We need the piece a motorised camera head stands on when it's screwed to a tripod. Take the tripod's top plate as zero. The head's steel spindle has a 16 mm nose reaching down to 1.3 mm and a 36 mm flange facing down at 7 mm. The flange has three M3 clearance holes on a 14 mm radius, 120° apart, with threads above them. The tripod's stud screws into the nose.

The head's underside is 6 mm up, with a 38 mm opening round the flange, and screw heads hang lower from 39 mm radius outwards. That underside overhangs everywhere except at the rear, where it ends 39.5 mm from the axis. Crews must still be able to tighten the joint there.

Camera and head weigh about 80 N together and can tip with 5.5 N m. Outdoor use, 3,000 a year.

The weight alone resists 80 × 0.038 = 3.0 N m on a 38 mm radius, less than the 5.5 N m that tips the head. So the stud has to be pulled up tight, and the foot needs a good grip.

I make it 76 mm across, which brings the rim 1.5 mm inside the rear edge. The rim is knurled, and six 3.2 mm holes in it take a 3 mm bar. At 5.2 mm thick, the disc leaves 1 mm of metal above and below each hole and clears the underside by 0.8 mm.

A 36 mm raised centre goes up through the opening to meet the flange at 7 mm. The 16.05 mm bore centres on the nose, which stays 1.3 mm short of the tripod, so the wide face carries the load. The three screw holes are countersunk from below to keep that face clear.

It's all round work, so I turn it from 6061-T6 bar, drill it in a jig and anodise it against weather and wear.

The part in build123d (millimetres):

```python
"""Foot. Its knurled rim comes to the base's rear edge; a 3 mm bar in the rim's holes tightens it on the tripod's stud."""

from math import cos, radians, sin
from build123d import *

TRIPOD_FOOT_D, TRIPOD_FOOT_T, FLANGE_D, FLANGE_Z, NOSE_D, FLANGE_SCREW_R = 76, 5.2, 36, 7, 16, 14
TOMMY_HOLES, TOMMY_D, TOMMY_DEPTH = 6, 3.2, 10
UP = (0, 0, 1)
CUT = Mode.SUBTRACT


def polar(r, angle):
    return r * cos(radians(angle)), r * sin(radians(angle))


FLANGE_SCREWS = [polar(FLANGE_SCREW_R, a) for a in (0, 120, 240)]


def outline(corners, plane=Plane.XY):
    """A polygon; a third number at a corner is its radius."""
    area = sum(a[0] * b[1] - a[1] * b[0] for a, b in zip(corners, [*corners[1:], corners[0]]))
    with BuildSketch(plane) as s:
        Polygon(*[c[:2] for c in (corners if area > 0 else corners[::-1])], align=None)
        for x, y, r in (c for c in corners if len(c) > 2 and c[2]):
            fillet(s.vertices().sort_by_distance((x, y, 0))[0], r)
    return s.sketch


def turned(profile, mode=Mode.ADD):
    """Revolves (diameter, z) points about z."""
    revolve(outline([(d / 2, z) for d, z in profile], Plane.XZ), Axis.Z, mode=mode)


def hole(at, along, d, depth, **more):
    """A drilled hole; the depth is to the drill's point."""
    return dict(at=list(at), along=list(along), d=d, depth=depth, **more)


def drill(holes):
    for h in holes:
        d, depth = h.get("ream", h["d"]), h["depth"]
        mouth = h.get("tap", d)
        steps = [(h["countersink"], 0), (mouth, (h["countersink"] - mouth) / 2)] if "countersink" in h else [(mouth, 0)]
        steps += [(mouth, h["tap_depth"]), (d, h["tap_depth"])] if "tap" in h else []
        section = outline([(0, 0), *[(w / 2, z) for w, z in steps], (d / 2, depth - 0.3 * d), (0, depth)], Plane.XZ)
        add(Solid.revolve(section.face(), 360, Axis.Z).moved(Plane(h["at"], z_dir=h["along"]).location), mode=CUT)


FOOT_BORE = NOSE_D + 0.05
FOOT_PROFILE = [(FOOT_BORE, 0), (TRIPOD_FOOT_D - 1.6, 0), (TRIPOD_FOOT_D, 0.8), (TRIPOD_FOOT_D, TRIPOD_FOOT_T - 0.5), (TRIPOD_FOOT_D - 1, TRIPOD_FOOT_T),
                (FLANGE_D, TRIPOD_FOOT_T), (FLANGE_D, FLANGE_Z), (FOOT_BORE + 1, FLANGE_Z), (FOOT_BORE, FLANGE_Z - 0.5)]
FOOT_HOLES = [*[hole((x, y, 0), UP, 3.4, FLANGE_Z + 2, countersink=6.9) for x, y in FLANGE_SCREWS],
              *[hole((*polar(TRIPOD_FOOT_D / 2, a), TRIPOD_FOOT_T / 2), (*polar(-1, a), 0), TOMMY_D, TOMMY_DEPTH + 1) for a in range(0, 360, 360 // TOMMY_HOLES)]]

with BuildPart() as p:
    turned(FOOT_PROFILE)
    drill(FOOT_HOLES)

result = p.part
```
